A folding spirit level hangs by its end segment on a 10 mm hook (200,000 segments a year, working edges 50 mm apart). From the segment's centre, its only pin stands at x = −48.75 mm and its free end may reach x = 62 mm; on the pin a link 24.4 mm high with 21.5 mm round ends swings 93° each way, held down by 170 N at 12.8 mm above the lower edge, and the neighbour folds flat about a pin 22.5 mm further on. The pin's 8 mm head has an 8.1 mm knurl, its shank is 4.84 mm, and its 9×1 mm washer seats 4.8 mm inside the lower edge, behind a 10×2 mm magnet; a 9×34 mm vial lies lengthwise at the centre, behind flush covers 69.5×41.7×1.8 mm, corners cut from (25.9, 20.85) to (34, 9), with a 27 mm round window, a 2 mm bulge behind and 2.8 mm pegs on a 52×22 mm grid.

Only one end carries a joint, so the two ends differ. The pin end is a fork: a 25.2 mm gap between two finned lugs, with a 19 mm pad on the lower one that is skimmed to set the link's height. The bores, 8 mm above and 4.8 mm below, grip the knurl and the shank.

The free end is a round nose reaching x = 59.75 mm. A 13.5 mm hole through it takes the hook and leaves 3.6 mm of plastic at the middle of the tip. Three pockets a side core out the nose round the hole's 2 mm wall, because a solid block 22 mm thick would sink.

ABS is injection moulded across the thickness with 0.6° of draft. Two side cores form the bores and the edges, which stay undrafted. The vial lies in a half-round bed along the frame, 0.3 mm wider than the vial, so that it can be set parallel to the edge before its glue hardens.

CAD program (FreeCAD, mm):

```python
"""End frame, drawn from its centre: x toward the nose, y up, z to the front. The lower edge is at y = -25."""

import math

import FreeCAD as App
import Part
from FreeCAD import Vector

PITCH, HEIGHT, THICK = 120, 50, 22
LINK_SPAN = 22.5  # just over one thickness, so that frames fold face to face
PIN_X = (PITCH - LINK_SPAN) / 2
DRAFT, EDGE_R, CORNER_R = 0.6, 0.5, 0.6
LEAN = math.tan(math.radians(DRAFT))
FORK_X, FORK_GAP = 37.5, 25.2
FIN_SLOT, FIN_SLOT_Y = 2.5, (16.25, 21.25)
MID_FIN_Y = sum(FIN_SLOT_Y) / 2
BAY = (70.4, 42, 52, 34.2, 9)  # the cover's bay: length, height, straight top, x and y of the shoulder
CORNER_POCKET = [(29.2, 21), (35.2, 12.4), (35.2, 21)]
NOSE_POCKET = [(29.2, 21), (43.5, 1), (56, 1), (56, 21)]
EYE_POCKET = [(37.3, -5), (40.8, 0), (37.3, 5)]
EYE_X, EYE_D = 49.5, 13.5
WINDOW_BORE, WALL = 26.4, 2
WEB, ROOT_R, BOSS_D = 2.5, 0.4, 13
BORE = 4.8  # for the pin's shank, in the lower lug
PAD_D = 19  # the lower lug's thrust pad, skimmed parallel to the measuring face
SOCKET_D, SOCKET_DEEP = 8.3, 3.2  # in the top face, leads the pin's knurl in
MAGNET_SEAT, WASHER_SEAT = (10.2, 2.2), (9.2, 4.8)  # in the bottom face, across and deep
GLUE, SEAT_END = 0.15, 0.5  # room round a vial to set it true, and at its ends
COVER_T = 1.8
DISH_DEEP = 2
PEG_GRID = (52, 22)
PEG_HOLE = 3.1
PEG_BOSS = 6
COVER_Z = THICK / 2 - COVER_T
TUBE_Z = COVER_Z - DISH_DEEP - 0.2  # the window's tube stops just short of the bulge behind the cover
LINK_H = 24.4
HEAD_D = 8
VIAL_D = 9
VIAL_LONG = 34


def cut_corners(length, height, top, x, y):
    """The outline of the cover's bay: straight top and bottom, slanted corners, bowed ends."""
    return Part.Wire([
        Part.makePolygon([
            Vector(x, y, 0),
            Vector(top / 2, height / 2, 0),
            Vector(-top / 2, height / 2, 0),
            Vector(-x, y, 0),
        ]),
        Part.Arc(Vector(-x, y, 0), Vector(-length / 2, 0, 0), Vector(-x, -y, 0)).toShape(),
        Part.makePolygon([
            Vector(-x, -y, 0),
            Vector(-top / 2, -height / 2, 0),
            Vector(top / 2, -height / 2, 0),
            Vector(x, -y, 0),
        ]),
        Part.Arc(Vector(x, -y, 0), Vector(length / 2, 0, 0), Vector(x, y, 0)).toShape(),
    ])


def polygon(points):
    """The closed outline through the points."""
    return Part.makePolygon([Vector(x, y, 0) for x, y in points + points[:1]])


def rectangle(length, width):
    """The outline of a rectangle round the origin."""
    x, y = length / 2, width / 2
    return polygon([(-x, -y), (x, -y), (x, y), (-x, y)])


def drafted(face, z, height, lean=LEAN):
    """The solid over a face with rounded corners, from z through the height, its walls leaning inward."""
    block = face.extrude(Vector(0, 0, 1))
    uprights = [e for e in block.Edges if e.BoundBox.ZLength > 0.5]
    block = block.makeFillet(CORNER_R, uprights)
    floor = min(block.Faces, key=lambda f: f.CenterOfMass.z)

    # Each wall is a slanted line, swept along one edge of the outline
    walls = []
    for edge in floor.Edges:
        start = edge.valueAt(edge.FirstParameter)
        end = edge.valueAt(edge.LastParameter)
        inward = Vector(0, 0, 1).cross(edge.tangentAt(edge.FirstParameter))
        if floor.distToShape(Part.Vertex(start + inward * 0.1))[0] > 0.01:
            inward = inward * -1
        foot = start + Vector(0, 0, z)
        slant = Part.makeLine(foot, foot + inward * (lean * abs(height)) + Vector(0, 0, height))
        if isinstance(edge.Curve, Part.Circle):
            turn = math.degrees(edge.LastParameter - edge.FirstParameter)
            walls.append(slant.revolve(edge.Curve.Center, edge.Curve.Axis, turn))
        else:
            walls.append(slant.extrude(end - start))

    ends = []
    for level in (z, z + height):
        rim = [e for w in walls for e in w.Edges if abs(e.CenterOfMass.z - level) < 0.01]
        ends.append(Part.Face(Part.Wire(Part.sortEdges(rim)[0])))
    return Part.Solid(Part.Shell(walls + ends))


def pocket(face):
    """The room of a drafted pocket, from the face down to the web."""
    return drafted(face, THICK / 2, (WEB - THICK) / 2)


def vial_seat():
    """The room for a vial: a half-round bed, open to the front."""
    length, width = VIAL_LONG + 2 * SEAT_END, VIAL_D + 2 * GLUE
    spread = 2 * TUBE_Z * LEAN
    mouth = rectangle(length + spread, width + spread).translated(Vector(0, 0, TUBE_Z))
    opening = Part.makeLoft([rectangle(length, width), mouth], True, True)
    left, right = Vector(-length / 2, -width / 2, 0), Vector(-length / 2, width / 2, 0)
    bed = Part.Face(Part.Wire([
        Part.Arc(left, Vector(-length / 2, 0, -width / 2), right).toShape(),
        Part.makeLine(right, left),
    ])).extrude(Vector(length, 0, 0))
    return opening.fuse(bed)


# The front half of the bar
end_r = THICK / 2
bend = end_r * math.sqrt(0.5)
low = -HEIGHT / 2
tail, tail_top = Vector(-PIN_X - end_r, low, 0), Vector(-PIN_X, low, end_r)
nose, nose_top = Vector(PIN_X + end_r, low, 0), Vector(PIN_X, low, end_r)
part = Part.Face(Part.Wire([
    Part.Arc(tail, Vector(-PIN_X - bend, low, bend), tail_top).toShape(),
    Part.makeLine(tail_top, nose_top),
    Part.Arc(nose_top, Vector(PIN_X + bend, low, bend), nose).toShape(),
    Part.makeLine(nose, tail),
])).extrude(Vector(0, HEIGHT, 0))

# Fork: the link's gap, and two slots in each lug
slots = [(0, FORK_GAP)] + [(up * y, FIN_SLOT) for y in FIN_SLOT_Y for up in (-1, 1)]
for y, width in slots:
    slot = rectangle(2 * THICK, width).translated(Vector(-FORK_X - THICK, y, 0))
    part = part.cut(drafted(Part.Face(slot), THICK / 2, -THICK / 2))
top_face = max(part.Faces, key=lambda f: f.CenterOfMass.z)
part = part.makeFillet(
    EDGE_R, [e for e in top_face.Edges if abs(abs(e.CenterOfMass.x) - PIN_X) > 0.01]
)

# In each lug, a boss round the pin and a web back to the end wall
lug_parts = []
for y in (-MID_FIN_Y, MID_FIN_Y):
    boss = Part.makeCylinder(
        BOSS_D / 2, 4 * FIN_SLOT, Vector(-PIN_X, y - 2 * FIN_SLOT, 0), Vector(0, 1, 0)
    )
    web = Part.makeBox(
        PIN_X - FORK_X + 1, 4 * FIN_SLOT, WEB, Vector(-PIN_X, y - 2 * FIN_SLOT, -WEB / 2)
    )
    lug_parts += [boss, web]

# The pad that the link stands on
pad = Part.makeCylinder(
    PAD_D / 2, FORK_GAP - LINK_H, Vector(-PIN_X, -LINK_H / 2, 0), Vector(0, -1, 0)
)
lug_parts.append(pad)

# The cover's bay and the pockets round it, down to the web
corner_pocket = pocket(Part.Face(polygon([(-x, y) for x, y in CORNER_POCKET])))
eye_wall = Part.makeCylinder(EYE_D / 2 + WALL, 2, Vector(EYE_X, 0, -1))
nose_pocket = pocket(Part.Face(polygon(NOSE_POCKET)).cut(eye_wall).Faces[0])
for room in (corner_pocket, nose_pocket):
    part = part.cut(room).cut(room.mirror(Vector(0, 0, 0), Vector(0, 1, 0)))
for outline in (polygon(EYE_POCKET), cut_corners(*BAY)):
    part = part.cut(pocket(Part.Face(outline)))

# Bosses that the cover sits on
pegs = [(i * PEG_GRID[0] / 2, j * PEG_GRID[1] / 2) for i in (-1, 1) for j in (-1, 1)]
boss_h = COVER_Z - WEB / 2
for x, y in pegs:
    part = part.fuse(
        Part.makeCone(PEG_BOSS / 2, PEG_BOSS / 2 - LEAN * boss_h, boss_h, Vector(x, y, WEB / 2))
    )

# The window's tube
tube_r = WINDOW_BORE / 2 + WALL
tube_x, tube_y = VIAL_LONG / 2 + WALL, VIAL_D / 2 + WALL
meet_x = math.sqrt(tube_r**2 - tube_y**2)
tube = Part.Wire([
    Part.Arc(
        Vector(meet_x, tube_y, 0), Vector(0, tube_r, 0), Vector(-meet_x, tube_y, 0)
    ).toShape(),
    Part.makePolygon([
        Vector(-meet_x, tube_y, 0),
        Vector(-tube_x, tube_y, 0),
        Vector(-tube_x, -tube_y, 0),
        Vector(-meet_x, -tube_y, 0),
    ]),
    Part.Arc(
        Vector(-meet_x, -tube_y, 0), Vector(0, -tube_r, 0), Vector(meet_x, -tube_y, 0)
    ).toShape(),
    Part.makePolygon([
        Vector(meet_x, -tube_y, 0),
        Vector(tube_x, -tube_y, 0),
        Vector(tube_x, tube_y, 0),
        Vector(meet_x, tube_y, 0),
    ]),
])
part = part.fuse(drafted(Part.Face(tube), TUBE_Z, WEB / 2 - TUBE_Z, -LEAN))

# Root radii on the large pocket floors
floors = [f for f in part.Faces if abs(f.CenterOfMass.z - WEB / 2) < 0.01 and f.Area > 100]
part = part.makeFillet(ROOT_R, [e for f in floors for e in f.Edges])

# Peg holes, window and hanging hole
for x, y in pegs:
    part = part.cut(
        Part.makeCone(PEG_HOLE / 2 - LEAN * COVER_Z, PEG_HOLE / 2, COVER_Z, Vector(x, y, 0))
    )
part = part.cut(Part.makeCone(WINDOW_BORE / 2, WINDOW_BORE / 2 + LEAN * TUBE_Z, TUBE_Z))
part = part.cut(
    Part.makeCone(EYE_D / 2 - LEAN * THICK / 2, EYE_D / 2, THICK / 2, Vector(EYE_X, 0, 0))
)

# The back half, the pin's stepped bores in the upper and lower lugs, and the vial's seats
part = part.fuse(part.mirror(Vector(0, 0, 0), Vector(0, 0, 1))).removeSplitter()
part = part.fuse(lug_parts)
for across, deep in ((HEAD_D, HEIGHT / 2), (SOCKET_D, SOCKET_DEEP)):
    part = part.cut(
        Part.makeCylinder(across / 2, deep, Vector(-PIN_X, HEIGHT / 2, 0), Vector(0, -1, 0))
    )
for across, deep in ((BORE, HEIGHT / 2), MAGNET_SEAT, WASHER_SEAT):
    part = part.cut(
        Part.makeCylinder(across / 2, deep, Vector(-PIN_X, -HEIGHT / 2, 0), Vector(0, 1, 0))
    )
result = part.cut(vial_seat())
Part.show(result)
```
